This part closes a prosthetic hand's fingers: an eccentric pulls it 8.4 mm toward the wrist. Datum: the drive axis; x toward the knuckles, y toward the little finger, hand open.
- The eccentric turns in a block 20.96 square, corner radius 6.5, 4 thick, centred at (4.7, 2.2). The block must slide along y, up to y = 5.2.
- Fixed guide posts, Ø3.96: (-21.7, -9.5), (24.5, -5), (-3.5, 24.5). They leave 4.1 mm of height.
- Two finger links, 6 wide, on 2.5 x 14 dowels along y: (27, -15) and (27, 5). The dowels must come out again.
- Two spring anchors, M2.5 along y, on faces at (15.2, 22.8) and (-2, 41.8).
- A fixed bracket's edge runs from (-9.5, -13.9) over (9.1, -13.9) to (11.1, -21.5); stay clear.

Pull: 900 N, possibly all on one link. 300 a year.

Everything lies in one plane, so the yoke is a flat plate, 4 mm thick, milled from 7075 with window and slots in one set-up.

The block's window is 21 mm along the pull and 24.6 across it, so the block drives the plate one way and slides freely the other. The guide slots are 4.04 wide and as long as the stroke, plus 0.1 mm at each end. The middle one reaches past the forks, so a nose carries the plate round it.

Each link sits in a 6.2 mm fork. The thinnest place is the outer lug at the dowel: 450 / (1.52 x 3.4) = 87 MPa with the whole 900 N on one link. The hardest worked is the arm behind the fork at (27, -15), only 3.4 mm wide between shoulder and fork, which that lug bends with a lever of 4.8 mm: 450 x 4.8 / (4 x 3.4² / 6) = 280 MPa. 7075-T6 yields near 500 MPa, so the arm holds with a factor of 1.8. The two dowel holes lie in line and open into the middle guide slot, so once the post there is out of the way, a punch from one side drives both pins out at the other.

The shoulder follows the bracket's slanting edge and stays about half a millimetre clear at the end of the stroke.

The part in CadQuery (millimetres):

```python
"""Yoke. The drive axis stands at MOTOR, x = 40 and y = 3; the plate lies between z = -20.4 and -16.4."""

import math
import cadquery as cq

PY = (0, 1, 0)
NY = (0, -1, 0)


def polar(radius, angle, centre=(0, 0)):
    return centre[0] + radius * math.cos(math.radians(angle)), centre[1] + radius * math.sin(math.radians(angle))


LEAD_IN = 0.3
TIGHT = 0.02  # undersize of a reamer for a bought pin or bush
PITCH = {1.6: 0.35, 2: 0.4, 2.5: 0.45, 3: 0.5, 4: 0.7}  # ISO 261, coarse
PALM_RISE = 45
CAM_TRAVEL = 110
MOTOR = (40, 3)
PIN_D = 4
KNUCKLES = {"index": (85.5, -12), "middle": (85.5, 8), "ring": (73.7, 28.8), "little": (56.5, 47.8)}  # places across the palm
GUIDES = [(18.3, -6.5), (64.5, -2), (36.5, 27.5)]
YOKE_TOP = -16.4
YOKE_T = 4
LINK_LENGTH = 22
LINK_ROOM = 6.2
YOKE_PIN_D = 2.5
YOKE_BOTTOM, YOKE_Z = YOKE_TOP - YOKE_T, YOKE_TOP - YOKE_T / 2
ECCENTRICITY = 5.2
CAM_OPEN = 25
CAM_BLOCK = 21
CAM_BLOCK_R = 6.5
ECCENTRIC = polar(ECCENTRICITY, CAM_OPEN)
STROKE = ECCENTRIC[0] - polar(ECCENTRICITY, CAM_OPEN + CAM_TRAVEL)[0]
LEVER_ARM, LEVER_ANGLE = 11, -26.5
PIN_THREAD = 4.3
LINK_REACH = polar(LEVER_ARM, LEVER_ANGLE - PALM_RISE)  # the link pin, in the palm's directions
YOKE_PINS = {name: (x + LINK_REACH[0] - LINK_LENGTH, y) for name, (x, y) in KNUCKLES.items()}
EYE_WIRE = 1
EYE_SPACER = 2.5
ANCHOR_OFFSET = EYE_SPACER + EYE_WIRE / 2 + 0.05
YOKE_NEAR, YOKE_FAR = -18.5, 14.5  # both pin holes open into the guide slot between them, so a punch drives the pins out
YOKE_SHOULDER = (58, 60)
YOKE_HOLES = [((YOKE_PINS["index"][0], YOKE_NEAR, YOKE_Z), PY, YOKE_PIN_D - TIGHT, GUIDES[1][1] - YOKE_NEAR - 1.5, "ream"),
              ((YOKE_PINS["middle"][0], YOKE_FAR, YOKE_Z), NY, YOKE_PIN_D - TIGHT, YOKE_FAR - GUIDES[1][1] - 1.5, "ream"),
              *(((YOKE_PINS[f][0], YOKE_PINS[f][1] - ANCHOR_OFFSET, YOKE_Z), NY, 2.5, PIN_THREAD + 0.8, "blind tap") for f in ("ring", "little"))]


def plan(z):
    return cq.Workplane("XY", origin=(0, 0, z))


def upright_at(points):
    """Picks the upright edges that stand on the given points."""
    return lambda edge: any(math.dist((edge.Center().x, edge.Center().y), p) < 0.01 for p in points)


def pilot(d, depth):
    """Diameter and depth of the drill that goes before a tap."""
    return round(d - PITCH[d], 2), depth + 2 * PITCH[d]


def drill(body, holes):
    for at, along, d, depth, how in holes:
        at, along = cq.Vector(*at), cq.Vector(*along)
        body = body.cut(cq.Solid.makeCylinder(d / 2, depth, at, along))
        if how == "blind tap":
            pilot_d, pilot_depth = pilot(d, depth)
            body = body.cut(cq.Solid.makeCylinder(pilot_d / 2, pilot_depth, at, along))
        else:
            body = body.cut(cq.Solid.makeCone(d / 2 + LEAD_IN, d / 2 - 0.2, LEAD_IN + 0.2, at, along))
    return body


(index_x, _), (ring_x, ring_y), (little_x, little_y) = (YOKE_PINS[f] for f in ("index", "ring", "little"))
rail, nose, front = GUIDES[0][1] - 4, GUIDES[1][1], index_x + 3
ring_y, little_y = ring_y - ANCHOR_OFFSET, little_y - ANCHOR_OFFSET

outline = [(14, rail), *zip(YOKE_SHOULDER, (rail, YOKE_NEAR)), (front, YOKE_NEAR), (front, nose - 9), (front + 7, nose - 3), (front + 7, nose + 3), (front, nose + 9),
           (front, YOKE_FAR), (ring_x + 4, YOKE_FAR), (ring_x + 4, ring_y), (50, ring_y),
           (50, 31), (little_x + 4, 36), (little_x + 4, little_y), (little_x - 4, little_y), (27, 12), (14, -2)]
inside = [outline[i] for i in (1, 4, 7, 9, 11, 13, 16)]
outside = [p for p in outline if p not in inside]

link_slots = (
    plan(YOKE_BOTTOM)
    .pushPoints([(index_x + 4.8, YOKE_PINS[f][1]) for f in ("index", "middle")])
    .rect(20, LINK_ROOM)
    .extrude(YOKE_T)
    .edges("|Z")
    .fillet(1.7)
)
guide_slots = (
    plan(YOKE_BOTTOM)
    .pushPoints([(x + STROKE / 2, y) for x, y in GUIDES])
    .slot2D(STROKE + 0.2 + PIN_D + 0.04, PIN_D + 0.04)
    .extrude(YOKE_T)
)
cam_window = (
    plan(YOKE_BOTTOM)
    .center(MOTOR[0] + ECCENTRIC[0], MOTOR[1] + (ECCENTRIC[1] + ECCENTRICITY) / 2)
    .rect(CAM_BLOCK, CAM_BLOCK + ECCENTRICITY - ECCENTRIC[1] + 0.6)
    .extrude(YOKE_T)
    .edges("|Z")
    .fillet(CAM_BLOCK_R)
)

yoke = plan(YOKE_BOTTOM).polyline(outline).close().extrude(YOKE_T)
yoke = yoke.edges("|Z").filter(upright_at(inside)).fillet(2.5)
yoke = yoke.edges("|Z").filter(upright_at(outside)).fillet(1.2)
yoke = yoke.cut(link_slots).cut(guide_slots).cut(cam_window)
yoke = drill(yoke, YOKE_HOLES)

result = yoke
```
